Stones ride in on a rubber track and grind along the lower edge of the welded track frame, so that edge needs a guard that a mechanic can replace. The frame's outer plate is 10 mm thick; 18 mm above its straight lower edge it has eight M8 tapped holes, 198 mm apart, and the straight edge runs 15 mm past the first hole and 18 mm past the last. Five roller bolts have heads 26.6 mm across, centred 52 mm above the same edge, the first of them 20 mm behind the first tapped hole; the part works in mud and water, and 120 are needed a year.

The guard is there to be worn away, so it should be cheap and plain: one flat strip, laser-cut from 6 mm S355 and painted. No bend or machining is needed.

It is 36 mm wide. That puts the bolts on its middle line and its lower edge flush with the plate's, where the stones arrive. Its upper edge stays 2.7 mm below the roller bolts' heads, so a roller can be changed with the strip in place.

The length is 1,422 mm, 18 mm beyond the end holes, which covers nearly all of the straight edge. The eight holes are 9 mm, clearance for M8, and take up small errors of pitch over 1,386 mm. An M8 x 16 bolt passes the 6 mm strip and uses the plate's full 10 mm of thread. The corners are rounded to 10 mm.

The model, in OpenSCAD:

```openscad
// Wear strip. Along the outer side plate's lower edge, where stones ride in on the track.
//
// z = 0 is the ground, 44 below that edge; the first hole is at x = -450, and +x points to the rear.

$fn = 96;

CLEAR_M8 = 9;  // clearance hole, ISO 273 medium
SIDE_PLATE_Z = [44, 245];
WEAR_STRIP_W = 36;
WEAR_STRIP_T = 6;
WEAR_STRIP_BOLTS = [for (k = [0:7]) [-450 + 198 * k, SIDE_PLATE_Z[0] + WEAR_STRIP_W / 2]];

// A rectangle between two values of each sketch coordinate.
module window(u, v, radius) {
    offset(r = radius)
        offset(delta = -radius)
            translate([u[0], v[0]])
                square([u[1] - u[0], v[1] - v[0]]);
}

// Round holes in the sketch.
module holes(d, points) {
    for (p = points)
        translate(p)
            circle(d = d);
}

front = WEAR_STRIP_BOLTS[0][0];
z = WEAR_STRIP_BOLTS[0][1];
rear = WEAR_STRIP_BOLTS[len(WEAR_STRIP_BOLTS) - 1][0];
r = WEAR_STRIP_W / 2;

rotate([90, 0, 0])
    linear_extrude(height = WEAR_STRIP_T, center = true)
        difference() {
            window([front - r, rear + r], [z - r, z + r], 10);
            holes(CLEAR_M8, WEAR_STRIP_BOLTS);
        }
```
